- Task: screen the ends of two plastic fuel tanks from a burner under a steel deck and from the lower part of the heater on top of it.
- Datum: the deck's left edge at its top face; x right, y back from the deck's front, z up. The deck is 3 mm thick, and its left edge runs back to y = 457.
- Heater casing: a 406 mm cylinder, upright on the deck, its nearest point at x = 142.
- Burner: hangs to z = -234.
- Tanks: end faces at x = -95, from z = -246 to -5. The petrol tank is in front, from y = 10.5 to 225.5, the diesel tank behind, from y = 230.5 to 445.5.
- The tanks' tray reaches x = -88, where its steel lip covers the tank ends up to z = -201; air must pass between it and the shield.
- No load but its own weight and road shocks of 0.5 g. Rain and spilt fuel.
- Quantity: 1,000 a year.

Plastic tanks 95 mm from the deck need something that stops direct heat and does not burn. A bare sheet with air on both sides does that. I use 3 mm mild steel, laser cut, with one bend, welded to the deck's edge and powder coated.

The sheet is 429 mm long. It reaches 160 mm below the deck's top, to cover the tanks' upper part from the burner, and about 67 mm above it. The top leans about 45 degrees towards the tanks, which stiffens the free edge. The upright part leaves 85 mm of air to the tray. The two top corners are cut off by 20 mm, so that no sharp point stands up beside the tanks.

It is a partial screen: the upper part of the heater still sees the tank roofs, so the casing's own insulation has to keep that side cool.

The sheet runs from y = 17 to 446, where the diesel tank ends. At 357 mm it would stop at y = 374, and leave the last 72 mm of that tank's end open to the burner and the heater. The deck's edge is long enough to carry it.

But the sheet does not reach low enough. The burner hangs 74 mm below the sheet and looks up under it at a slope of up to 1 in 4, which is 23 mm over the 92 mm to the tanks. So both tank ends are open to it from the tray's lip, at z = -201, up to about z = -137. A deeper sheet would stand in the way of the burner's fuel lines. Instead, the tray's lip on this side must be raised by 70 mm, to z = -131, and I ask the tray's designer for that; the 85 mm of air stays. The model shows only the shield, so it doesn't have this higher lip.

The model, in CadQuery:

```python
"""Tank shield. Here y = 0 is its front end, 17 mm behind the deck's front; x and z are the brief's."""

import math

import cadquery as cq

PLATE = 3
TANK_SHIELD = [(-PLATE / 2, -160), (-PLATE / 2, 38), (-30, 67)]  # middle line from the deck's edge
TANK_SHIELD_Y = (-27, 402)  # its two ends, from the frame's middle; the deck's front is at -44


def strip(t, points):
    """The sharp-cornered outline of folded sheet about its middle line, upright and then leaning to -x."""
    (x0, z0), (x1, z1), (x2, z2) = points
    bend = math.atan2(x1 - x2, z2 - z1)
    h = t / 2
    miter = h * math.tan(bend / 2)
    dx, dz = h * math.cos(bend), h * math.sin(bend)
    return [
        (x0 + h, z0),
        (x1 + h, z1 + miter),
        (x2 + dx, z2 + dz),
        (x2 - dx, z2 - dz),
        (x1 - h, z1 - miter),
        (x0 - h, z0),
    ]


outline = strip(PLATE, TANK_SHIELD)
width = TANK_SHIELD_Y[1] - TANK_SHIELD_Y[0]
outer, inner = [(outline[i][0], width / 2, outline[i][1]) for i in (1, 4)]

result = (
    cq.Workplane("XZ")
    .polyline(outline)
    .close()
    .extrude(-width)
    # the inside radius is one thickness
    .edges(cq.selectors.NearestToPointSelector(inner))
    .fillet(PLATE)
    .edges(cq.selectors.NearestToPointSelector(outer))
    .fillet(2 * PLATE)
    # corners of the upper end
    .edges()
    .filter(lambda e: abs(e.Length() - PLATE) < 0.01 and e.Center().z > 60)
    .chamfer(20)
)
```
